A chain sheave turns on top of a lifting ram, and its shaft carries the ram's whole thrust.

Requirements:
- Bearing: 30 mm bore, 34 mm wide, centred between two side plates; spacers fill the gaps.
- Side plates: 8 mm thick, inner faces 45 mm apart, each with a 30 mm hole in line.
- Load: 21.2 kN across the shaft, through the bearing.
- The shaft itself need not turn, but must not wander out sideways.
- It is pushed in from one side after the sheave is in place, and has to come out again when the bearing is changed.
- Indoor air, 2,000 a year.

The bearing fixes the diameter at 30 mm, so the question is strength and retention. Each side plate takes 10.6 kN at 26.5 mm from the middle. With the load spread over the bearing's width, the moment is 10,600 x (26.5 - 8.5) = 191 N m, which gives 72 MPa. Steel C45 needs no hardening for that, as the rollers run on the bearing's own ring.

The shaft is turned to 29.98 mm, so it slides through plates and bearing by hand. A circlip groove near each end, 28.6 mm in diameter and 1.6 mm wide, holds it with 0.4 mm of room outside each plate. Beyond each groove 2.2 mm of full diameter backs the ring, which makes the length 69.4 mm. Both ends have a 0.5 mm chamfer for entry. Black oxide protects it without changing the fit.

The part in OpenSCAD (millimetres):

```openscad
// Sheave shaft.

$fn = 96;

BEARING_D = 30;
SLIP = 0.02;
SHAFT_GROOVE = [[16, 15.2, 1.1], [25, 23.9, 1.3], [30, 28.6, 1.6]];  // shaft, root, width
PIN_END = 2.2;
END_PLAY = 0.4;
HEAD_GAP = 45;
HEAD_T = 8;
CHAMFER = 0.5;
eps = 0.01;

d = BEARING_D;
grip = HEAD_GAP + 2 * HEAD_T + 2 * END_PLAY;
play = SLIP;

ring = [for (g = SHAFT_GROOVE) if (g[0] == d) g][0];
root = ring[1];
width = ring[2];
end = grip / 2 + width + PIN_END;

// Plain pin with chamfered ends
module pin() {
    r = (d - play) / 2;
    rotate_extrude()
        polygon([
            [0, -end],
            [r - CHAMFER, -end],
            [r, -end + CHAMFER],
            [r, end - CHAMFER],
            [r - CHAMFER, end],
            [0, end]
        ]);
}

module groove() {
    difference() {
        cylinder(h = width, r = d / 2 + 1);
        translate([0, 0, -eps])
            cylinder(h = width + 2 * eps, d = root);
    }
}

difference() {
    pin();

    // Retaining ring grooves, one at each end of the grip
    for (z = [-grip / 2 - width, grip / 2])
        translate([0, 0, z])
            groove();
}
```
